A tracked robot's hull needs 40 of these side walls a year, each joined and sealed to a 4 mm folded belly of aluminium 5052-H32 whose outer face runs, from the hull's rear (X) and the ground (Z), through (0, 375), (0, 72), (182, 72), (280, 164), (890, 164), (950, 252) and (950, 375), with 5 mm inside bend radii. Through it pass an 86 mm motor at (66, 135) with four M8 bolts on an 88 mm square, a 29.9 mm shaft at (864, 228) and a lug 20 long and 40 high at (719, 297). Outside lies a sealed plate that alone locates the gearbox, by a 90 mm pilot whose tapered end reaches 2 mm into this wall's opening; the plate is held by M10 bolts at (26, 298), (164, 298) and (164, 100) and M4 screws at Z 316 (X 12 to 188 by 44), X 188 (Z 228, 184, 140, 98), X 12 (Z 274, 237, 200) and (140, 84); the track pulls on it with 3.6 kN, 96 mm outboard.

Everything here lies in one plane, so a flat laser-cut sheet does it: 4 mm aluminium 5052-H32, the same alloy and thickness as the belly it is welded to.

The corners follow the folded belly. They are rounded to 9 mm where its outside is convex (5 mm radius plus 4 mm metal) and to 5 mm at the one hollow bend, so the seam has no gap to fill.

The motor's opening is 92 mm, all round 3 mm clear of the motor and 1 mm clear of the gearbox's pilot, because the outer plate locates the gearbox and this wall mustn't fight it. The 3.6 kN pull makes 346 N m at the wall. The M8 and M10 bolts clamp wall and plate together, so both resist it.

The lug's slot has 0.2 mm of play for welding. The thirteen M4 holes are tapped after welding, when heat can no longer spoil them. Four millimetres gives nearly six threads.

CAD program (build123d, mm):

```python
"""Hull side, drawn flat: X runs from the hull's rear, Y up from the ground (the brief's Z), and the thickness along Z."""

from build123d import *

SIDES = (-1, 1)  # either way from a middle
CLEAR = {3: 3.4, 4: 4.5, 5: 5.5, 6: 6.6, 8: 9, 10: 11, 12: 13, 16: 17}
HULL_L = 950
WALL, BEND_R = 4, 5
RIM_Z = 375
FLOOR_Z, BELLY_Z, CHIN_Z = 72, 164, 252
RAMP_X, BELLY_X, CHIN_X = 182, 280, 890
HULL_LINE = [(0, RIM_Z), (0, FLOOR_Z), (RAMP_X, FLOOR_Z), (BELLY_X, BELLY_Z), (CHIN_X, BELLY_Z), (HULL_L, CHIN_Z), (HULL_L, RIM_Z)]
CARCASS = 11
TREAD = 16
SPROCKET_R = 108
AXLE = (66, SPROCKET_R + CARCASS + TREAD)
IDLER = (874, 297)
PIVOT = (IDLER[0] - 10, 228)
SHAFT_HOLE = 30.3
LUG = (20, 40)
LUG_X = 719
LUG_PLAY = 0.2
PLATE_TOP = 326
PLATE_BOLTS = [(26, 298), (164, 298), (164, 100)]
PLATE_SCREWS = [(x, PLATE_TOP - 10) for x in range(12, 189, 44)] + [(188, z) for z in (228, 184, 140, 98)] + [(12, 274), (12, 237), (12, 200), (140, 84)]
GEAR_PILOT = 90
GEAR_STUDS = [(a * 44, b * 44) for a in SIDES for b in SIDES]  # they also clamp the side plate all round the hull's opening


def turn_at(a, b, c):
    """Degrees by which the line a, b, c turns left at b."""
    return Vector(c[0] - b[0], c[1] - b[1]).get_signed_angle(Vector(b[0] - a[0], b[1] - a[1]))


def corner(sketch, point):
    return sketch.vertices().sort_by_distance((*point, 0))[0]


with BuildPart() as side:
    with BuildSketch() as outline:
        Polygon(*HULL_LINE, align=None)
        for k in range(1, len(HULL_LINE) - 1):
            fillet(corner(outline, HULL_LINE[k]), BEND_R + WALL * (turn_at(*HULL_LINE[k - 1:k + 2]) > 0))
        with Locations(AXLE):  # the motor passes here
            Circle(GEAR_PILOT / 2 + 1, mode=Mode.SUBTRACT)
            with Locations(*GEAR_STUDS):
                Circle(CLEAR[8] / 2, mode=Mode.SUBTRACT)
        with Locations(PIVOT):
            Circle(SHAFT_HOLE / 2, mode=Mode.SUBTRACT)
        with Locations((LUG_X, IDLER[1])):
            Rectangle(LUG[0] + LUG_PLAY, LUG[1] + LUG_PLAY, mode=Mode.SUBTRACT)
        with Locations(*PLATE_BOLTS):
            Circle(CLEAR[10] / 2, mode=Mode.SUBTRACT)
        with Locations(*PLATE_SCREWS):  # M4
            Circle(2, mode=Mode.SUBTRACT)
    extrude(amount=WALL)

result = side.part
```
